Subject: output shaft of a 48 N m servo motor, 96 N m at peak, 1,500 rpm. All stations are from the mounting face, plus toward the load.

The customer's end is 38 mm across from 0 to +80, with a 10 × 8 × 70 key and an M12 centre thread. A seal lip runs on 45 mm at about −2. The front bearing, 45 × 25, lies from −14 to −39 and must be fixed both ways. The rear one, 35 × 17, lies from −326 to −343 and floats in its housing.

The rotor stack, with end plates, fills −112 to −302. Its bore is 54.94 mm, and it is driven by a key 8 × 7 × 180. Behind, the shaft passes a 25 mm hole to an encoder hub with a 10 mm bore, 10.5 deep, from −357, held by an M4 screw.

A side load of 3,600 N acts at +40. 600 a year.

The side load governs. At the 38 mm shoulder it gives 3,600 × 40 / 5,387 = 27 MPa of rotating bending; torsion at peak is only 9 MPa. Plain C45 carries that, even with three times the stress at sharp corners, so I don't pay for an alloy steel.

The shaft is turned, its keyways are milled, and all seats are then ground between centres to run true. It is 447 mm long.

Diameters fall from the middle outward, so everything slides on from its own end. A 62 mm collar stops the rotor at −112, and a circlip groove closes it at −302. The front bearing sits between the 55 mm shoulder and a groove 42.5 mm across. Both bearing seats are 0.015 mm oversize.

The output keyway starts at +9 and runs out at the tip, so the key has support right to the end. Lead-ins of 0.5 mm help the bearings and the rotor on.

The model, in CadQuery:

```python
"""Shaft."""

import cadquery as cq

LEAD_IN = 0.5
PITCH = {3: 0.5, 4: 0.7, 5: 0.8, 6: 1, 8: 1.25, 10: 1.5, 12: 1.75}
FRONT_L = 67
FRAME_L = 280
REAR_Z = -FRONT_L - FRAME_L
CHAMBER_Z = -10
END_D, END_L, END_THREAD, END_THREAD_L, END_SINK_D = 38, 80, 12, 28, 16
KEY_W = 10
KEY_H = 8
KEY_DEPTH = 5
KEY_FROM = 9
ROTOR_KEY_W, ROTOR_KEY_H, ROTOR_KEY_DEPTH = 8, 7, 4
KEY_PRESS = 0.03  # keyways P9
SEAT_D, COLLAR_D, COLLAR_L, REAR_STEP_D, STUB_D, REAR_SINK_D = 55, 62, 8, 44, 20, 6
CLIP_D = 42.5
CLIP_GROOVE_W = 1.85
ROTOR_CLIP_D = 52
ROTOR_CLIP_GROOVE_W = 2.15
ROTOR_CLIP_LAND = 7
FRONT_BEARING, FRONT_BEARING_Z = (45, 100, 25), -14  # 6309
REAR_BEARING, SPRING_H = (35, 72, 17), 4  # 6207
JOURNAL_PRESS = 0.015  # m5
RETAINER_Z = FRONT_BEARING_Z - FRONT_BEARING[2]
REAR_HUB_L = SPRING_H + REAR_BEARING[2]
STACK_Z, STACK_L = -117, 180
PLATE_T = 5
ENCODER_PIN_D = 10
ENCODER_PIN_L = 10
ENCODER_PLAY = 0.02
ENCODER_Z = REAR_Z + CHAMBER_Z
ENCODER_TAP = 12


def tap_drill(d):
    return round(d - PITCH[d] + 0.01, 1)


def drill_depth(d, depth):
    return depth + 3 * PITCH[d]


PLATE_Z = STACK_Z + PLATE_T
ROTOR_END_Z = STACK_Z - STACK_L - PLATE_T
SHAFT_REAR = ENCODER_Z - ENCODER_PIN_L
SHAFT_STEPS = [  # diameter and the station at which it ends, from the tip back
    (END_D, 0), (FRONT_BEARING[0] + JOURNAL_PRESS, RETAINER_Z), (SEAT_D, PLATE_Z + COLLAR_L), (COLLAR_D, PLATE_Z), (SEAT_D, ROTOR_END_Z - ROTOR_CLIP_LAND),
    (REAR_STEP_D, REAR_Z + REAR_HUB_L), (REAR_BEARING[0] + JOURNAL_PRESS, REAR_Z + SPRING_H - 1), (STUB_D, ENCODER_Z), (ENCODER_PIN_D - ENCODER_PLAY, SHAFT_REAR)]


def shaft_profile():
    """The shaft's outline from the tip back; each outside edge has a lead-in."""
    points, start = [], END_L
    sizes = [0, *[d for d, _ in SHAFT_STEPS], 0]
    for k, (d, end) in enumerate(SHAFT_STEPS):
        r = d / 2
        points += [(r - LEAD_IN, start), (r, start - LEAD_IN)] if sizes[k] < d else [(r, start)]
        points += [(r, end + LEAD_IN), (r - LEAD_IN, end)] if sizes[k + 2] < d else [(r, end)]
        start = end
    return points


shaft = (
    cq.Workplane("XZ")
    .polyline([(0, END_L), *shaft_profile(), (0, SHAFT_REAR)])
    .close()
    .revolve(360, (0, 0, 0), (0, 1, 0))
)

clip_groove = (
    cq.Workplane("XY", origin=(0, 0, FRONT_BEARING_Z))
    .circle(COLLAR_D / 2)
    .circle(CLIP_D / 2)
    .extrude(CLIP_GROOVE_W)
)
rotor_clip_groove = (
    cq.Workplane("XY", origin=(0, 0, ROTOR_END_Z - ROTOR_CLIP_GROOVE_W))
    .circle(COLLAR_D / 2)
    .circle(ROTOR_CLIP_D / 2)
    .extrude(ROTOR_CLIP_GROOVE_W)
)
shaft = shaft.cut(clip_groove).cut(rotor_clip_groove)

# Threaded centres, with the tap drill's hole running on below the threads
shaft = (
    shaft
    .faces(">Z").workplane(origin=(0, 0, END_L))
    .hole(tap_drill(END_THREAD), drill_depth(END_THREAD, END_THREAD_L))
    .faces(">Z").workplane(origin=(0, 0, END_L))
    .cskHole(END_THREAD, END_SINK_D, 60, END_THREAD_L)
    .faces("<Z").workplane(origin=(0, 0, SHAFT_REAR))
    .hole(tap_drill(4), drill_depth(4, ENCODER_TAP))
    .faces("<Z").workplane(origin=(0, 0, SHAFT_REAR))
    .cskHole(4, REAR_SINK_D, 60, ENCODER_TAP)
)

# Keyway along +X, open at the tip
keyway = (
    cq.Workplane("YZ", origin=(END_D / 2 - KEY_DEPTH, 0, KEY_FROM + END_L / 2))
    .slot2D(END_L, KEY_W - KEY_PRESS, 90)
    .extrude(KEY_H)
)
# Keyway under the rotor's packs
rotor_keyway = (
    cq.Workplane("YZ", origin=(SEAT_D / 2 - ROTOR_KEY_DEPTH, 0, STACK_Z - STACK_L / 2))
    .slot2D(STACK_L + ROTOR_KEY_W - KEY_PRESS, ROTOR_KEY_W - KEY_PRESS, 90)
    .extrude(ROTOR_KEY_H)
)

result = shaft.cut(keyway).cut(rotor_keyway)
```
